A lift frame that rises 60 mm under a loaded rack is kept from moving sideways by a pair of these, 2,000 a year, each taking up to 1.1 kN at the frame. The datum is the top of the fixed guide: two dry lined bushes of 25 mm bore lie 1 to 26 and 45 to 70 mm below it, a casting floor closes the way 145 mm below it, and the frame's upper face stands 39 mm above it when lowered and 99 mm when raised. The frame and a sleeve under it make a stack 34 mm thick with a 20 mm hole, which can be reached only from above; for one of the two rods the frame's hole is a slot, longer by 0.5 mm toward the other rod and by 0.5 mm away from it, so that this rod is clamped where its bushes put it. The place is dusty and gets no grease.

Both bushes should stay filled over the whole stroke, yet the lowered rod must not touch the floor. From its shoulder under the stack the rod is 142 long. Raised, it still reaches 7 past the lower bush; lowered, it stops 8 above the floor.

Raised, 66 mm stand free above the upper bush: 1,100 x 66 / 1,519 = 48 MPa in bending, so 25 mm is ample. I use hardened shafting, because the lined bushes want a hard, ground surface, and grind it to 24.92 for 0.08 of play.

The upper end is turned to a spigot of 19.98, 30 long. That is 4 shorter than the stack, so an M8 bolt with a washer, in a thread 18 deep, clamps the frame against the shoulder and doesn't just pull on the spigot. The lower tip is tapered to find the bushes.

CAD program (FreeCAD, mm):

```python
"""Guide rod, spigot up. z = 0 is its shoulder, which stands 5 above the top of the fixed guide when lowered and 65 when raised."""

import math

import FreeCAD as App
import Part
from FreeCAD import Vector


def tan(degrees):
    return math.tan(math.radians(degrees))


PITCH = {3: 0.5, 4: 0.7, 5: 0.8, 6: 1, 8: 1.25}  # ISO 261
CORE = {3: 2.5, 4: 3.3, 5: 4.2, 6: 5, 8: 6.8}  # tap drills
POINT = 140
GUIDE_THREAD = 18
LEAD = 0.5
GUIDE_D = 25
GUIDE_LENGTH = 142
GUIDE_SPIGOT = (20, 30)
GUIDE_PLAY = 0.08


def section(points):
    """Half a section through a turned piece: radius and height."""
    corners = [Vector(x, 0, z) for x, z in points]
    return Part.Face(Part.makePolygon(corners + corners[:1]))


def drill_depth(d, depth, chip_room=3):
    return depth + chip_room * PITCH[d]


def tapped(d, depth, chip_room=3):
    """A blind thread at its major diameter, and the drilled hole below it."""
    core, deep = CORE[d] / 2, drill_depth(d, depth, chip_room)
    profile = section([(0, 0), (d / 2, 0), (d / 2, -depth), (core, -depth), (core, -deep), (0, -deep - core / tan(POINT / 2))])
    return profile.revolve(Vector(0, 0, 0), Vector(0, 0, 1), 360)


def guide_rod_profile():
    r, spigot = (GUIDE_D - GUIDE_PLAY) / 2, (GUIDE_SPIGOT[0] - 0.02) / 2
    return [(0, GUIDE_SPIGOT[1]), (spigot - LEAD, GUIDE_SPIGOT[1]), (spigot, GUIDE_SPIGOT[1] - LEAD), (spigot, 0), (r, 0), (r, 2 - GUIDE_LENGTH), (r - 1, -GUIDE_LENGTH), (0, -GUIDE_LENGTH)]


body = section(guide_rod_profile()).revolve(Vector(0, 0, 0), Vector(0, 0, 1), 360)
body = body.cut(tapped(8, GUIDE_THREAD).translated(Vector(0, 0, GUIDE_SPIGOT[1])))

result = body
Part.show(result)
```
